A robotic mower senses rain by the current between two metal pins in its deck. This is the pin. Datum: floor of the dish it sits in, z up, mm.

- Plastic deck: a 3.0 hole runs from z 0 down to the end of a boss at z -9.5.
- Seal: O-ring 3 × 1 in a pocket 5.6 across and 0.75 deep round the hole's mouth; the pin has to squeeze and cover it.
- Below the boss: a ring terminal 0.75 thick with a 3.2 hole, then an M3 lock nut 4 high.
- The second pin stands 13 away. The dish is 10 wide and 1.5 deep.
- The pin must not turn while the lock nut is driven from below.
- Small direct current, always outdoors, often wet.
- Two in each mower, 60,000 a year.

Current and standing water together would eat a plated pin, so it is stainless steel 304, passivated. At 60,000 a year it is headed from wire with hardly any waste, and knurl and thread are rolled.

The head is 7 mm across. It covers the 5.6 mm pocket and presses the O-ring from 1 to 0.75 mm. It also leaves 6 mm between the two pins, which a drop in the dish can bridge. The head is 1.9 mm high with a bevelled edge.

The shank has a straight knurl between 2 and 8 mm below the head to grip the plastic, so that the lock nut can be driven without holding the head. A smooth shank 3.03 mm across would be only 0.03 mm over the hole, and the nut could turn it. The knurl is 3.2 mm across its 20 ridges and bites 0.1 mm into the plastic all round. The ridges bear on about 20 × 0.1 × 6 = 12 mm² of plastic, 1.55 mm from the axis, and at 40 MPa they hold 0.7 N m. The nut takes about 0.4 N m to run on and is tightened to 0.6 N m. The M3 thread starts at z -9, half a millimetre inside the boss, and the nut can therefore clamp the terminal fully. The pin ends at z -16, with 1.75 mm showing past the nut.

The part in FreeCAD (millimetres):

```python
"""Rain pin."""

import FreeCAD as App
import Part
from FreeCAD import Vector

RAIN_Z = 166.5
RAIN_LONG = 16
RAIN_BOSS_Z = 157


def turned(profile):
    """A solid of revolution from points (radius, place along the axis)."""
    points = [Vector(r, 0, h) for r, h in profile]
    face = Part.Face(Part.makePolygon(points + points[:1]))
    return face.revolve(Vector(0, 0, 0), Vector(0, 0, 1), 360)


RAIN_THREAD = RAIN_BOSS_Z - RAIN_Z + 0.5
KNURL_R, KNURL_FOOT, KNURL_TOP, KNURL_RIDGES, KNURL_DEEP = 1.6, -8, -2, 20, 0.2  # straight; its foot is bevelled to lead into the hole
RAIN_KNURL = [(1.515, KNURL_FOOT), (KNURL_R, KNURL_FOOT + 0.2), (KNURL_R, KNURL_TOP), (1.515, KNURL_TOP)]
RAIN_HEAD = [(1.515, RAIN_THREAD + 0.4), *RAIN_KNURL, (1.515, 0), (3.5, 0), (3.5, 1.3), (2.9, 1.9), (0, 1.9)]

pin = turned([(0, -RAIN_LONG), (1.1, -RAIN_LONG), (1.5, -RAIN_LONG + 0.5), (1.5, RAIN_THREAD), *RAIN_HEAD])

# the knurl's grooves; rolling them raises the ridges
root = KNURL_R - KNURL_DEEP
wide = KNURL_DEEP + 0.05
corners = [
    Vector(root, 0, KNURL_FOOT),
    Vector(root + wide, -wide, KNURL_FOOT),
    Vector(root + wide, wide, KNURL_FOOT),
]
groove = Part.Face(Part.makePolygon(corners + corners[:1])).extrude(Vector(0, 0, KNURL_TOP - KNURL_FOOT))
grooves = [groove.rotated(Vector(0, 0, 0), Vector(0, 0, 1), i * 360 / KNURL_RIDGES) for i in range(KNURL_RIDGES)]
pin = pin.cut(grooves)

result = pin
Part.show(result)
```
